A vacuum interrupter has a glass envelope in two halves, and inside it a copper shield that catches metal vapour. One part must join the halves and hold the shield, insulated from both ends. Heights count from the joint's middle plane.

- Glass: 104 outside, 96 inside, expanding 5.0 ppm/K. Both halves are fused to the part.
- Shield: 84 outside, 126 long, 0.35 kg, centred on the joint. It goes in after the glass is sealed. A tool inside it then presses dimples 3.5 across outward by 0.6, at height 8.3.
- The joint must stay vacuum-tight for life. Outside air presses the halves together with 850 N.
- The shield must stay put through 10,000 switching shocks.
- Nothing may be brazed or welded once the glass is sealed here.
- Quantity: 3,000 a year.

Glass decides the metal. Kovar expands 5.1 ppm/K against the glass's 5.0, so the seal cools almost without stress.

The ring is laser-cut from 1.9 sheet, 104 outside like the glass and 94 inside. It therefore covers the whole 4 mm wall and stands 1 inside it. Air pressure puts only 850/1,257 mm² = 0.7 MPa on the seal.

Eight tabs, each 10 wide, are cut in one piece with the ring and turned up over a mandrel. That saves joining them to it. Their bends begin about 2 inside the glass, so the sealing faces stay flat.

The upright tabs stand on a circle of 84.3, and the shield goes in between them. Each has a hole of 3.5 at height 8.3. The shield's dimples are pressed into these holes cold, and lock it both along and round the axis.

On a circle of 84 the shield would have no play to slide in, as it is 84 outside too. The circle of 84.3 gives 0.15 all round, and the dimples still reach 0.6 - 0.15 = 0.45 into their holes.

The part in build123d (millimetres):

```python
"""Centre ring. Sealed bare between the halves of the envelope; its upturned tabs carry the vapour shield."""

from build123d import *

O = (0, 0)
PANEL = 1.9
GLASS_R = 52
RING_T, RING_BORE, RING_TABS, RING_TAB = PANEL, 94, 8, (10, 13)
DIMPLE_D = 3.5
DIMPLE_Z = 8.3
SHIELD_R = 42
TAB_R = SHIELD_R + 0.15  # the tabs' inner faces, with play for the shield to slide in


def outline(points, plane=Plane.XY):
    """A closed outline; a third number rounds that corner."""
    with BuildSketch(plane) as sketch:
        Polygon(*[p[:2] for p in points], align=None)
        for u, v, radius in (p for p in points if len(p) == 3):
            fillet(sketch.vertices().sort_by_distance((u, v, 0))[0], radius)
    return sketch.sketch


def section(points):
    """Half the section (radius, height) of a round piece."""
    return outline(points, Plane.XZ)


def steps(start, *lands, bore=0):
    """Half the section of a stepped piece; each land is (diameter, the height at which it ends)."""
    points = [(bore / 2, start)]
    for d, end in lands:
        points += [(d / 2, points[-1][1]), (d / 2, end)]
    return section(points + [(bore / 2, points[-1][1])])


def rounds(d, places=(O,), plane=Plane.XY):
    with BuildSketch(plane) as sketch:
        with Locations(*places):
            Circle(d / 2)
    return sketch.sketch


def angle_section(u, v, wall, plane, bend=0):
    """An angle with its heel at the origin and legs to u and v; with bend, folded at that inner radius."""
    tu, tv = wall * u / abs(u), wall * v / abs(v)
    heel, throat = ((0, 0, bend + wall), (tu, tv, bend)) if bend else (O, (tu, tv))
    return outline([heel, (u, 0), (u, tv), throat, (tu, v), (0, v)], plane)


CUT = dict(mode=Mode.SUBTRACT)


def dimple(radius):
    return rounds(DIMPLE_D, [(0, DIMPLE_Z)], Plane.YZ.offset(radius))


wide, high = RING_TAB
with BuildPart() as tab:
    extrude(angle_section(RING_BORE / 2 + 1 - TAB_R, high, RING_T, Plane.XZ.shift_origin((TAB_R, 0, -RING_T / 2)), RING_T), wide / 2, both=True)
    extrude(dimple(TAB_R), RING_T, **CUT)
with BuildPart() as part:
    revolve(steps(-RING_T / 2, (2 * GLASS_R, RING_T / 2), bore=RING_BORE))
    with PolarLocations(0, RING_TABS):
        add(tab.part)

result = part.part
```
